Inside an oil-filled underwater thruster, a spring-loaded piston under a rubber diaphragm keeps the oil slightly above sea pressure. This part ends the piston's travel when the oil runs low, and keeps the diaphragm off a coil of insulated wires behind it. It sits in a 36.6 mm bore, 3.5 mm deep, whose shoulder has a 35 mm opening to the wires. The diaphragm's flange is clamped over the bore's mouth. The covered piston is 29 mm across with its edge rounded to 2.5 mm. It must stop 1.5 mm below the mouth, where the spring still pushes with 16 N. Before the thruster is filled with oil it is pumped empty, and the air outside then presses the piston on the stop with 73 N more: 1 bar on the diaphragm's effective diameter of 30.5 mm. Oil has to pass freely at all times. Yearly need: 80.

The part bears 89 N at most, while the thruster is pumped empty. That bends the 2 mm floor, held at the 35 mm opening, to about 15 MPa, and acetal yields at about 60 MPa. So the part needs smooth edges and oil resistance more than strength. Acetal offers both, won't cut rubber or wire insulation, and turns cleanly from bar.

It is a shallow dish, 36.5 mm across. The rim is 3.5 mm high and fills the bore's depth, so the diaphragm's flange clamps it against the shoulder and it needs no screws. The 2 mm floor lies 1.5 mm below the rim, exactly where the piston has to stop. The dish's wall slopes from 34 mm at the rim to 31 mm at the floor, which spares the rubber a sharp step.

Eight 2 mm holes let the oil through. They lie on a 13.5 mm radius, under the piston's rounded edge. Its flat face reaches only to 12 mm, so it can't shut them when it rests on the floor.

CAD program (FreeCAD, mm):

```python
"""Piston stop. It ends the piston's stroke and keeps the diaphragm off the wires. The diaphragm's flange holds its rim down. z runs into the bore, whose mouth lies at z = 41."""

from math import cos, radians, sin

import FreeCAD as App
import Part
from FreeCAD import Vector

CAP_BORE = 33
DIAPHRAGM_Z = 41
STOP_Z, STOP_T, STOP_SEAT, STOP_HOLES = 42.5, 2, 36.6, (2, 13.5, 8)  # the empty end of the stroke; its oil holes' size, circle and number


def polar(r, angle):
    return r * cos(radians(angle)), r * sin(radians(angle))


def bolt_circle(r, z, count, start=0):
    return [Vector(*polar(r, start + k * 360 / count), z) for k in range(count)]


(hole, circle, count), back = STOP_HOLES, STOP_Z + STOP_T
stop = Part.makeCylinder((STOP_SEAT - 0.1) / 2, back - DIAPHRAGM_Z, Vector(0, 0, DIAPHRAGM_Z))
recess = Part.makeCone((CAP_BORE + 1) / 2, (CAP_BORE - 2) / 2, STOP_Z - DIAPHRAGM_Z, Vector(0, 0, DIAPHRAGM_Z))
stop = stop.cut(recess)
for p in bolt_circle(circle, DIAPHRAGM_Z, count):
    stop = stop.cut(Part.makeCylinder(hole / 2, back - DIAPHRAGM_Z + 1, p))

result = stop
Part.show(result)
```
